Two thin gas pipes cross a walk-in purifier cabinet, one near the floor and one overhead. An upright has to carry both. Heights are above the cabinet floor.

- Both pipes are 25.4 mm in diameter and run level, one straight above the other, with their axes at 200 and 1,920 mm. Each lies against the upright's face.
- A bought strap goes over each pipe. It is 3 mm thick and 30 mm wide, with two 9 mm holes, 33 mm above and below the pipe's axis, for M8 x 16 screws put in from the front.
- The upright stands on a 304 foot plate, 140 x 80 mm, whose top is at 10 mm.
- Technicians may grab it: 150 N sideways at any height, without counting on help from the pipes.
- Indoors, dry, near room temperature.
- Forty a year.

One upright serves both pipes, so it is a single length of 50 x 50 x 4 mm square tube in 304, sawn square and welded to the foot plate of the same steel. A square tube gives the pipes and straps a flat face and is equally stiff whichever way it is grabbed.

It is 1,970 mm long and ends 27 mm above the topmost screw. Four M8 threads are tapped in the front wall, 33 mm either side of each pipe's axis. Low down, the inside of the tube can't be reached for nuts, and 4 mm holds about three turns of thread.

The worst grab is at the top. At the lowest screw hole, 1,813 mm below, it gives 150 N x 1.813 m = 272 N·m. With the hole taken out the section has 8.7 cm³, so the stress is 31 MPa. The top gives way by about 8 mm if the foot holds rigidly.

CAD program (FreeCAD, mm):

```python
"""Stream stand.

The heights below count from the underside of the cabinet's base, BASE_H under its floor.
The upright is drawn lying along y, its middle at y = 0, its top toward +y and its front face on z = 0.
"""

import FreeCAD as App
import Part
from FreeCAD import Vector

BASE_H = 200
POST_WALL = 4
WALL = 3
STREAM = dict(d=25.4)
LOW_Z = 400
STAND = 50
STAND_FOOT = (140, 80, 10)
STAND_Z = BASE_H + STAND_FOOT[2]
STRAP_EAR = 20
RETURN_Z = 2120
STREAM_STAND_TOP = RETURN_Z + 60


def bore(shape, d, z0, z1, *spots):
    return shape.cut([Part.makeCylinder(d / 2, z1 - z0, Vector(x, y, z0)) for x, y in spots])


def drill(shape, holes, z0, z1):
    """holes: (diameter, places) for each size."""
    for d, spots in holes:
        if spots:
            shape = bore(shape, d, z0, z1, *spots)
    return shape


def rounded_bar(w, depth, length, r, z_top):
    """A bar along y, centred on x and y, with its long edges rounded."""
    bar = Part.makeBox(w, length, depth, Vector(-w / 2, -length / 2, z_top - depth))
    long_edges = [e for e in bar.Edges if e.BoundBox.YLength > length / 2]
    return bar.makeFillet(r, long_edges)


def hollow(w, depth, length, wall):
    """A hollow section whose outer face lies on z = 0."""
    outer = rounded_bar(w, depth, length, 1.5 * wall, 0)
    inner = rounded_bar(w - 2 * wall, depth - 2 * wall, length, 0.5 * wall, -wall)
    return outer.cut(inner)


def upright(w, depth, length, holes=(), wall=WALL):
    """A frame tube along y, with holes in its outer wall."""
    return drill(hollow(w, depth, length, wall), holes, -wall - 2, 0)


def strap_screw(size):
    return round(size["d"] / 2) + STRAP_EAR


top = STREAM_STAND_TOP
size = STREAM
levels = (LOW_Z, RETURN_Z)

length = top - STAND_Z

spots = [(0, z - STAND_Z - length / 2 + s * strap_screw(size)) for z in levels for s in (-1, 1)]
result = upright(STAND, STAND, length, [(8, spots)], POST_WALL)
Part.show(result)
```
